The left arm servo of a fighting robot hangs beside the trunk, and this plate carries it. One a year.

Datum: centre of the servo's tail face, x outward, y rearward, z up; the servo hangs below z = 0.
- Servo: pilot of 8 mm, 2 mm high; M2 threads at x ±8, y ±9.5, 6 mm deep.
- Trunk: a ledge below the plate, with M3 screws coming up at x -59, y -17 and 15. The trunk's wall allows nothing beyond x = -67.
- The arm turns about an x-axis 31 mm below. Its outer link runs at x 18.5 to 20, and its inner one at x -20 to -18.5.
- To push the robot off its back, the arm swings up and back until the inner link crosses the plate's level from the front, as far as y = 2.
- A side fall pushes inward with 115 N on the arm's axis.

The fall decides the thickness. It bends the plate at 115 x 32.5 = 3.7 N m, and the inner link needs a passage just where that moment runs. I open a slit 3.5 mm wide from the front edge into a window, which gives the link 1 mm on each side. Only the strip behind the window is left, 18 mm wide. At 3 mm thick it sees about 140 MPa. That is too near the 190 MPa yield of bending-grade 5052 for a section with corners, so the plate is 7075-T6 at about 500.

It is flat, so the laser cuts it whole. The two M3 holes are tapped in the plate, and the trunk's screws need no nuts. The servo's M2 screws are countersunk from above. The outer edge stops at x = 17.5, 1 mm short of the outer link. Milling finishes the top face with a shallow recess and a step 1 mm deep.

The part in FreeCAD (millimetres):

```python
"""Shoulder plate. The left one; the origin is over the servo's tail. Its wide middle is stepped down."""

import math

import FreeCAD as App
import Part
from FreeCAD import Vector

THIN, THICK, HEAVY = 1.5, 2, 3
M3 = 3
M2_CLEAR = 2.4
M2_SINK = 4.5  # ISO 10642 head
HORN_FACE = 18.5
TAIL_PILOT_HOLE = 8.4
TAIL_HOLES = [(y, z) for y in (-9.5, 9.5) for z in (-8, 8)]
LINK_IN, LINK_OUT = HORN_FACE, HORN_FACE + THIN
TRUNK_HALF = 51
SHOULDER_SCREWS = [(61, 77), (61, 109)]
ARM_X, SHOULDER_Y = 120, 94
SHOULDER_WINDOW, SHOULDER_RECESS, LINK_SLIT = (-18, 13, 9), (8, 0.8), 3.5  # x, length and width; outer end and depth; width
SHOULDER_STEP = (-52, -31, 1)  # from x, to x, and depth


def corners(solid, *points):
    """The upright edges of a plate at the given points."""
    middles = [Vector(x, y, HEAVY / 2) for x, y in points]
    return [e for e in solid.Edges if any(e.CenterOfMass.distanceToPoint(m) < 1e-3 for m in middles)]


def outline(*points):
    """A polygonal plate; a third number rounds that corner."""
    ends = [Vector(p[0], p[1], 0) for p in points]
    shape = Part.Face(Part.makePolygon(ends + ends[:1])).extrude(Vector(0, 0, HEAVY))
    for x, y, r in (p for p in points if len(p) == 3):
        shape = shape.makeFillet(r, corners(shape, (x, y)))
    return shape


def holes(d, *centres):
    return [Part.makeCylinder(d / 2, HEAVY, Vector(x, y, 0)) for x, y in centres]


def slot(length, width, centre, angle=0, z=0, height=HEAVY):
    r, a = width / 2, (length - width) / 2
    wire = Part.Wire([
        Part.LineSegment(Vector(-a, -r, 0), Vector(a, -r, 0)).toShape(),
        Part.Arc(Vector(a, -r, 0), Vector(a + r, 0, 0), Vector(a, r, 0)).toShape(),
        Part.LineSegment(Vector(a, r, 0), Vector(-a, r, 0)).toShape(),
        Part.Arc(Vector(-a, r, 0), Vector(-a - r, 0, 0), Vector(-a, -r, 0)).toShape(),
    ])
    shape = Part.Face(wire).extrude(Vector(0, 0, height))
    shape.Placement = App.Placement(Vector(centre[0], centre[1], z), App.Rotation(Vector(0, 0, 1), angle))
    return shape


root, (window_x, window_length, window_width) = TRUNK_HALF + THICK + 0.5 - ARM_X, SHOULDER_WINDOW
slit_in, slit_out = (-(LINK_IN + LINK_OUT + k * LINK_SLIT) / 2 for k in (1, -1))

plate = outline((17.5, -23, 5), (17.5, 21, 5), (-26, 23, 4), (-30, 28, 2), (-53, 27, 2), (-56, 21, 2), (root, 25, 2), (root, -21, 6),
                (-53, -36, 4), (-29, -32, 2), (-27, -24, 3), (slit_in, -21, 1.5),
                (slit_in, 0), (slit_out, 0), (slit_out, -19, 1.5))  # the window is slit open, so that the arm can reach back and right the robot
plate = plate.cut(slot(window_length, window_width, (window_x, 0)))

# the slit meets the window's round end on one side and its straight edge on the other
round_x = window_x - (window_length - window_width) / 2
slit_in_y = -math.sqrt((window_width / 2) ** 2 - (slit_in - round_x) ** 2)
plate = plate.makeFillet(1, corners(plate, (slit_in, slit_in_y), (slit_out, -window_width / 2)))

cuts = holes(TAIL_PILOT_HOLE, (0, 0))
cuts.append(slot(11, 5, (-41, -3), 110))
cuts += holes(3.4, (-47, -18), (-34, 11))
cuts.append(slot(12, 4.5, (-60, -1), 105))
cuts += holes(M3, *[(x - ARM_X, y - SHOULDER_Y) for x, y in SHOULDER_SCREWS])
for cutter in cuts:
    plate = plate.cut(cutter)

recess = slot(SHOULDER_RECESS[0] + window_width / 2 - window_x, window_width,
              ((window_x + SHOULDER_RECESS[0] - window_width / 2) / 2, 0),
              z=HEAVY - SHOULDER_RECESS[1], height=SHOULDER_RECESS[1])
plate = plate.cut(recess)

step = Part.makeBox(SHOULDER_STEP[1] - SHOULDER_STEP[0], 80, SHOULDER_STEP[2],
                    Vector(SHOULDER_STEP[0], -40, HEAVY - SHOULDER_STEP[2]))
plate = plate.cut(step)

for y, z in TAIL_HOLES:
    plate = plate.cut(Part.makeCylinder(M2_CLEAR / 2, HEAVY, Vector(z, y, 0)))
    plate = plate.cut(Part.makeCone(0, M2_SINK / 2, M2_SINK / 2, Vector(z, y, HEAVY - M2_SINK / 2)))

result = plate.removeSplitter()
Part.show(result)
```
